Design the cross-member that carries the swivel of a pallet truck's steering handle. It spans two welded walls whose inner faces are nominally 410 mm apart, with about 1 mm kept at each end for shims; each wall has two 9 mm holes, 54 mm apart, centred 7.5 mm below the member's top face. The swivel housing comes down from above at mid-span: its body is 68 mm across, and its 100 mm flange lies on the top face with four screws M6 on an 82 mm circle, at 45° to the span. A worker may push the handle with 250 N in any direction, 583 mm above the top face. The member must come out again for service; the yearly need is 200.

Because the walls are welded, their gap will vary, and a member that must come out cannot be welded in. I make it a flat bar 408 x 100 x 15 mm, laser-cut from S355, and leave 1 mm at each end for shims picked to suit.

Each end has two M8 threads, 17 mm deep, in the middle of its thickness. The 15 mm plate leaves 3.5 mm of steel on either side of them.

A 68.4 mm hole passes the housing, and four M6 threads take its flange. The hole makes the weakest section: 31.6 mm of width remains. A sideways push gives 250 N × 0.59 m = 148 N·m, half of it to each side: 74 N·m over 31.6 × 15²/6 = 1,185 mm³ is 62 MPa. The 100 mm width also supports the whole flange.

The model, in build123d:

```python
"""Tiller shelf."""

from functools import cache
from math import cos, radians, sin, tan
from build123d import *

X = Vector(1, 0, 0)
Z = Vector(0, 0, 1)
SIDES = (-1, 1)
CUT = Mode.SUBTRACT
ON_BASE = (Align.CENTER, Align.CENTER, Align.MIN)
PITCH = {3: 0.5, 4: 0.7, 5: 0.8, 6: 1, 8: 1.25, 10: 1.5, 12: 1.75, 16: 2, 20: 2.5}  # ISO 261
PLATE = 10
LUG = 15
WEB_X = 210
SHELF_D = 100
SHELF_SCREW_PITCH = 54
SHELF_SHIM_T = 1
HOUSING_D = 68
HOUSING_PCD = 82


def polar(radius, angle):
    return radius * cos(radians(angle)), radius * sin(radians(angle))


def ring(diameter, count, first=0):
    return [polar(diameter / 2, first + 360 * k / count) for k in range(count)]


def at(point, axis=Z, across=None):
    """A place whose z points along axis."""
    return Location(Plane(point, x_dir=across, z_dir=axis))


def outline(*corners):
    """A face through corners (u, v), or (u, v, radius) where the corner is rounded."""
    with BuildSketch() as face:
        turning = sum(a[0] * b[1] - b[0] * a[1] for a, b in zip(corners, corners[1:] + corners[:1]))
        Polygon(*[corner[:2] for corner in (corners if turning > 0 else corners[::-1])], align=None)
        for u, v, *radius in corners:
            if radius and radius[0]:
                fillet(face.vertices().sort_by_distance((u, v, 0))[0], radius[0])
    return face.sketch


def holes(diameter, *centres):
    """Round holes in the open sketch."""
    with Locations(*centres):
        Circle(diameter / 2, mode=CUT)


def boss(diameter, start, axis, length, mode=Mode.ADD):
    with Locations(at(start, axis)):
        Cylinder(diameter / 2, length, align=ON_BASE, mode=mode)


def bore(diameter, start, axis, length):
    boss(diameter, start, axis, length, CUT)


def half_section(*points):
    """The face to revolve about z, from points (diameter, z)."""
    return Plane.XZ * outline(*[(d / 2, *rest) for d, *rest in points])


def drilled(diameter, start, axis, depth):
    """A blind hole that ends in the drill's point."""
    section = half_section((0, 0), (diameter, 0), (diameter, depth), (0, depth + diameter / 2 / tan(radians(59))))
    revolve(at(start, axis) * section, Axis(start, axis), mode=CUT)


def tapped(size, start, axis, depth, pitch=None):
    """A blind tapped hole, drilled three pitches deeper than its thread."""
    pitch = pitch or PITCH[size]
    drilled(round(size - pitch, 1), start, axis, depth + 3 * pitch)
    bore(size, start, axis, depth)


@cache
def make_tiller_shelf():
    """Cross-member between the webs; z = 0 is its top."""
    half = WEB_X - PLATE / 2 - SHELF_SHIM_T
    with BuildPart() as shelf:
        with BuildSketch():
            RectangleRounded(2 * half, SHELF_D, 3)
            holes(HOUSING_D + 0.4, (0, 0))
            holes(6, *ring(HOUSING_PCD, 4, 45))
        extrude(amount=-LUG)
        for side in SIDES:
            for k in SIDES:
                tapped(8, (side * half, k * SHELF_SCREW_PITCH / 2, -LUG / 2), X * -side, 17)
    return shelf.part


result = make_tiller_shelf()
```
